Wanted: the hollow input shaft of a strain wave reducer, which also bends the flexible gear into an oval. All stations are from the input end.

1. A motor shaft of 14 mm, or cables in a guard tube, goes right through. Three M3 set screws, evenly spaced at 2.5 mm, lock the motor.
2. Ball bearings 20 x 32 x 7 mm sit at 13 to 20 mm and 40.5 to 47.5 mm. A spring load of 119 N runs through the shaft from the first to the second.
3. A flexible bearing, 25 mm bore and 6.2 mm wide, sits at 33.3 to 39.5 mm. It must stand out by 0.15 mm at two opposite places and in by as much between them. It goes on from the output end, and its snap cage could creep out toward the input.
4. Seal lips for 20 mm run at 9.7 and 49.3 mm; the last seal ends at 52.5 mm. The shaft enters each seal under a guard sleeve, which keeps the lip off the set screws' holes.
5. Up to 7,500 rpm, 0.9 N m, and 77 N of thrust from the gear.
6. 3,000 a year.

At 0.9 N m strength is no issue; roundness, hard seal tracks and the oval are. Tempered 42CrMo4 bar can be turned and milled as it comes and hardened locally under the lips. Journals and bore are ground.

A 14 mm bore in 20 mm journals leaves a 3 mm wall, 2.8 mm at the grinding reliefs. Shoulders of 22 mm stop both ball bearings and pass on the spring load.

The cam is an oval of 25.32 x 24.72 mm: a mean of 25.02 mm for a press fit, with 0.15 mm out and in. It is turned round at 26 mm and milled to size in one contour, with a lead-in at the output end. A collar 29.5 mm across and 0.8 mm thick stops the flexible bearing's inner ring and covers the inner half of its cage.

Both ends taper by 0.3 mm over 0.8 mm, to 19.4 mm across, which eases the bearings and the guard sleeve on. The sleeve leads the seals' lips on: a bare lip would want an end of about 18 mm. The shaft ends flush with the last seal, at 52.5 mm.

The model, in CadQuery:

```python
"""Cam shaft. z = 0 is the input end; the cam's long axis is x."""

import cadquery as cq

WAVE = 0.15  # how far the cam pushes the flexible bearing out on the long axis, and lets it in on the short one
PRESS = 0.01  # k5 under the ball bearings, which stop on shoulders
CAM_PRESS = 0.02  # on the oval's mean diameter: it grips the flexible bearing with 400 N, five times the mesh's thrust
EDGE = 0.3
RELIEF_W = 0.9  # grinding reliefs
RELIEF_DEPTH = 0.2
THREAD = 3
JOURNAL_D = 20
BEARING_W = 7
CAM_D = 25  # flexible bearing 25 x 34 x 6.2
FLEX_BEARING_W = 6.2
COVER_A_FLOOR = 4
FLEX_L = 23.5
SHAFT_L = 52.5
SHAFT_BORE = 14  # H7, for the motor's shaft or the cables' guard tube
SHOULDER_D = 22
COLLAR_D = 29.5
COLLAR_T = 0.8
COLLAR_FILLET = 1
CAM_LONG = (CAM_D + CAM_PRESS) / 2 + WAVE  # half axes of the oval
CAM_SHORT = (CAM_D + CAM_PRESS) / 2 - WAVE
CAM_BLANK_D = 26  # turned round, before the oval is cut
CAM_LEAD_IN = 0.9
SET_HOLES = 3  # M3, for the set screws that come with the host's motor
SET_HOLE_Z = 2.5
SET_HOLE_ANGLE = 103
NOSE_L = 0.8  # 20 degree lead-in for the bearings and the seals' guard sleeve
NOSE_DROP = 0.3
COVER_A_X = 12
FLEX_X = COVER_A_X + COVER_A_FLOOR
CAM_X = FLEX_X + FLEX_L - FLEX_BEARING_W
BEARING_A_X = 13
SHOULDER_A_X = BEARING_A_X + BEARING_W
BEARING_B_X = 40.5

journal, shoulder, collar, bore = (JOURNAL_D + PRESS) / 2, SHOULDER_D / 2, COLLAR_D / 2, SHAFT_BORE / 2
cam, cam_end = CAM_BLANK_D / 2, CAM_X + FLEX_BEARING_W
journal_relief, cam_relief = JOURNAL_D / 2 - RELIEF_DEPTH, CAM_D / 2 - WAVE - RELIEF_DEPTH

shaft = (
    cq.Workplane("XZ")
    .polyline([
        (bore, EDGE),
        (bore + EDGE, 0),
        (journal - NOSE_DROP, 0),
        (journal, NOSE_L),
        (journal, SHOULDER_A_X - RELIEF_W),
        (journal_relief, SHOULDER_A_X - RELIEF_W),
        (journal_relief, SHOULDER_A_X),
        (shoulder, SHOULDER_A_X),
        (shoulder, CAM_X - COLLAR_T - COLLAR_FILLET),
    ])
    .tangentArcPoint((COLLAR_FILLET, COLLAR_FILLET))
    .polyline([
        (collar, CAM_X - COLLAR_T),
        (collar, CAM_X - EDGE),
        (collar - EDGE, CAM_X),
        (cam_relief, CAM_X),
        (cam_relief, CAM_X + RELIEF_W),
        (cam, CAM_X + RELIEF_W),
        (cam, cam_end - CAM_LEAD_IN),
        (cam - CAM_LEAD_IN, cam_end),
        (shoulder, cam_end),
        (shoulder, BEARING_B_X),
        (journal_relief, BEARING_B_X),
        (journal_relief, BEARING_B_X + RELIEF_W),
        (journal, BEARING_B_X + RELIEF_W),
        (journal, SHAFT_L - NOSE_L),
        (journal - NOSE_DROP, SHAFT_L),
        (bore + EDGE, SHAFT_L),
        (bore, SHAFT_L - EDGE),
    ], includeCurrent=True)
    .close()
    .revolve(360, (0, 0), (0, 1))
)

around_cam = (
    cq.Workplane("XY", origin=(0, 0, CAM_X))
    .circle(collar)
    .ellipse(CAM_LONG, CAM_SHORT)
    .extrude(FLEX_BEARING_W)
)
shaft = shaft.cut(around_cam)

set_hole = cq.Workplane("YZ", origin=(0, 0, SET_HOLE_Z)).circle(THREAD / 2).extrude(JOURNAL_D)
for i in range(SET_HOLES):
    shaft = shaft.cut(set_hole.rotate((0, 0, 0), (0, 0, 1), SET_HOLE_ANGLE + i * 360 / SET_HOLES))

result = shaft
```
